The lid closes a 100 l plastic tub and carries the spray fittings. The datum is the tub's centre, y to the rear.

- Tub rim: 500 × 710 outside. A 10 mm wide sponge gasket on it needs about 800 N in all.
- Four M6 studs pull the lid down at x = ±257.2, y = −165 and 215.
- Filler neck, bore 121, at (0, −248), held by six M5 on a 166 circle.
- Two G3/4 hose unions at (−38, 173) and (−38, 223).
- Float switch, M10, at (150, 120).
- Valve block on two M5 at (−84, 258) and (56, 258).
- Junction box on two M4 at (−196, 160) and (−84, 160).

Liquid must not leak past any fixing when it sloshes. The feed is acid and salty. 20 a year.

I fold a shallow tray from 1.9 mm 5052-H32, because a flat sheet would lift between the studs. It is 540 × 724 mm with edges 28 mm deep. The edges stiffen the ends, which reach up to 197 mm past the studs and must still press on the gasket.

The width comes from the studs. They pass 4 mm outside the tub's rim and need room inside the folded edge, which is 268 mm from the middle. Lengthwise the tray clears the rim by 5 mm at each end.

All holes are laser-cut in the flat: 121 mm for the filler, 27 mm for the unions, 10.5 mm for the float switch and 6.6 mm for the lid studs. Neck, valve block and box stand on studs pressed into 5 and 4 mm holes, which fill them, so no screw hole is left open to the liquid.

The corners are relieved for folding and stay open, since the gasket does the sealing. Paint protects the aluminium from the feed.

CAD program (OpenSCAD, mm):

```openscad
// Tank lid. Clinch studs close the small holes; the tank breathes through the valve in the filler's cap.

$fn = 180;
eps = 0.01;

SHEET = 1.9;
BAR = 30;  // square tube: side
M6_CLEAR = 6.6;
SHELF_HALF = 265;
SHELF_X = SHELF_HALF - BAR / 2;
LID_BOX_AT = [-140, 860];
LUG_PITCH = 112;
TANK_Y = 700;
LID = [540, 724, 28];
HATCH_Y = 452;
FILLER_D = 120;
NECK_STUDS = [166, 6];
UNION_HOLE = 27;
TURNBUCKLE_Y = [535, 915];
HOOK_R = 7.2;
STUD_X = SHELF_X + HOOK_R;
SUCTION_AT = [-38, 873];
RETURN_AT = [-38, 923];
FLOAT_AT = [150, 820];
MANIFOLD_AT = [-14, 971];
MANIFOLD_SCREWS = [[-70, -13], [70, -13]];

function arc(r, start, end, steps = 24) =
    [for (k = [0:steps]) let (a = start + k * (end - start) / steps) r * [cos(a), sin(a)]];

// A square bend, of one thickness' radius, with its flange; leg counts from the sharp outer corner.
module flange(width, leg, t) {
    r = t;
    rotate([90, 0, 90])
        linear_extrude(width, center = true)
            polygon(concat(
                [for (p = arc(r + t, 90, 0)) p - [0, r + t]],
                [[r + t, -leg], [r, -leg]],
                [for (p = arc(r, 0, 90)) p - [0, r + t]],
                [[-eps, -t], [-eps, 0]]
            ));
}

// Outer face on z = 0, four flanges down, with relieved corners.
module tray(size, t) {
    length = size[0] - 4 * t;
    width = size[1] - 4 * t;
    height = size[2];

    translate([0, 0, -t])
        linear_extrude(t)
            hull() {
                square([length, width - t], center = true);
                square([length - t, width], center = true);
            }
    for (turn = [0, 180]) {
        rotate(turn) translate([0, width / 2, 0]) flange(length - t, height, t);
        rotate(turn + 90) translate([0, length / 2, 0]) flange(width - t, height, t);
    }
}

// Round holes: [diameter, places], ...
module pierced(groups) {
    for (group = groups, place = group[1])
        translate(place) circle(d = group[0]);
}

turnbuckle_places = [for (hand = [1, -1], y = TURNBUCKLE_Y) [hand * STUD_X, y]];
manifold_screws = [for (p = MANIFOLD_SCREWS) MANIFOLD_AT + p];
lid_box_screws = [for (k = [-1, 1]) LID_BOX_AT + [k * LUG_PITCH / 2, 0]];
neck_studs = [for (k = [0:NECK_STUDS[1] - 1])
    let (a = k * 360 / NECK_STUDS[1])
    [0, HATCH_Y] + NECK_STUDS[0] / 2 * [cos(a), sin(a)]];

holes = [
    [FILLER_D + 1, [[0, HATCH_Y]]],
    [M6_CLEAR, turnbuckle_places],
    [UNION_HOLE, [SUCTION_AT, RETURN_AT]],
    [10.5, [FLOAT_AT]],
    [5, concat(manifold_screws, neck_studs)],
    [4, lid_box_screws]
];

difference() {
    tray(LID, SHEET);
    translate([0, -TANK_Y, -SHEET - 1])
        linear_extrude(SHEET + 2)
            pierced(holes);
}
```
